At the outer side of each knee, one axle holds the hinge together and also carries a spring's pinion. Take the lower leg bar's inner face as zero, positive outward.

- 0 to 6: a flanged bush of 10 mm bore, which must turn freely.
- 6.2 to 10.2: the upper leg bar, with an 8 mm hole, clamped to the axle.
- 10.2 to 24.4: a spacer of 8.1 mm bore, inside the pinion.
- 24.4 to 26: an M6 washer; to 33: an M6 lock nut.
- 33 to 41: an M6 thread in a cap, which screws on last.

On the wearer's side is a foam pad, 4 mm thick, with a 17 mm hole for the axle's end. The pinion pushes with 250 N, centred at 17.2 mm. Sweat and rain. Four a year.

The nut must clamp the upper bar hard and still leave the bush free. A shoulder does that: the 9.96 mm journal runs from −0.2 to 6.2 mm, 0.4 mm longer than the bush, and the upper bar is clamped against its end.

Beyond it the shank is 7.96 mm thick and ends at 23.2 mm, 1.2 mm short of the spacer's end, so the nut presses on the spacer and not on the axle. At the shoulder the pinion's 250 N acts 11 mm out: 2.75 N m, or about 56 MPa. Stainless 303 takes that, resists sweat and turns easily from bar.

The M6 thread runs on to 40.2 mm, which gives the cap about 7 mm of grip past the nut. The head is 15 mm across and only 1.6 mm thick, so it stays sunk in the foam. A slot, 1.5 × 0.8 mm, holds it while the nut is tightened.

CAD program (build123d, mm):

```python
"""Outer knee axle."""

from build123d import *

HINGE_D = 10
BUSH_FLANGE_T = 1
SHANK_BAR_T, THIGH_BAR_X, THIGH_BAR_T = 5, 61, 4
AXLE_HOLE_D = 8
AXLE_HEAD = (15, 1.6)
AXLE_PLAY = 0.2
SHANK_BAR_X = THIGH_BAR_X - AXLE_PLAY - BUSH_FLANGE_T - SHANK_BAR_T
PINION_X = THIGH_BAR_X + THIGH_BAR_T
PINION_W = 14
CUT = Mode.SUBTRACT


def outline(points, plane=Plane.XY):
    """A closed sketch; a point's third value rounds that corner."""
    with BuildSketch(plane) as sketch:
        with BuildLine():
            Polyline([p[:2] for p in points], close=True)
        make_face()
        for p in points:
            if len(p) > 2:
                fillet(sketch.vertices().sort_by_distance((*p[:2], 0))[0], p[2])
    return sketch.sketch


def prism(points, plane, start, end, mode=Mode.ADD):
    extrude(outline(points, plane.offset(start)), end - start, dir=plane.z_dir, mode=mode)


def block(xs, ys, zs, mode=Mode.ADD, radius=0):
    corners = [(xs[0], ys[0]), (xs[1], ys[0]), (xs[1], ys[1]), (xs[0], ys[1])]
    prism([(*c, radius) if radius else c for c in corners], Plane.XY, min(zs), max(zs), mode)


def turned(profile):
    revolve(outline(profile, Plane.XZ), Axis.Z)


def axle_profile(grip, thread):
    """From the shank bar's inner face: head, journal, a shoulder against the thigh bar, and an M6 end."""
    (head, head_t), journal, r = AXLE_HEAD, HINGE_D / 2 - 0.02, AXLE_HOLE_D / 2 - 0.02
    under, shoulder = -AXLE_PLAY, THIGH_BAR_X - SHANK_BAR_X
    return [(0, under - head_t), (head / 2 - 0.5, under - head_t), (head / 2, under - head_t + 0.5), (head / 2, under), (journal, under), (journal, shoulder - 0.2),
            (journal - 0.2, shoulder), (r, shoulder), (r, grip - 0.4), (r - 0.4, grip), (3, grip), (3, grip + thread - 0.7), (2.3, grip + thread), (0, grip + thread)]


OUTER_AXLE = axle_profile(PINION_X + PINION_W - SHANK_BAR_X - 1, 17)
AXLE_SLOT = (1.5, 0.8)
profile = OUTER_AXLE

width, deep = AXLE_SLOT
with BuildPart() as axle:
    turned(profile)
    block((-AXLE_HEAD[0], AXLE_HEAD[0]), (-width / 2, width / 2), (profile[0][1], profile[0][1] + deep), CUT)

result = axle.part
```
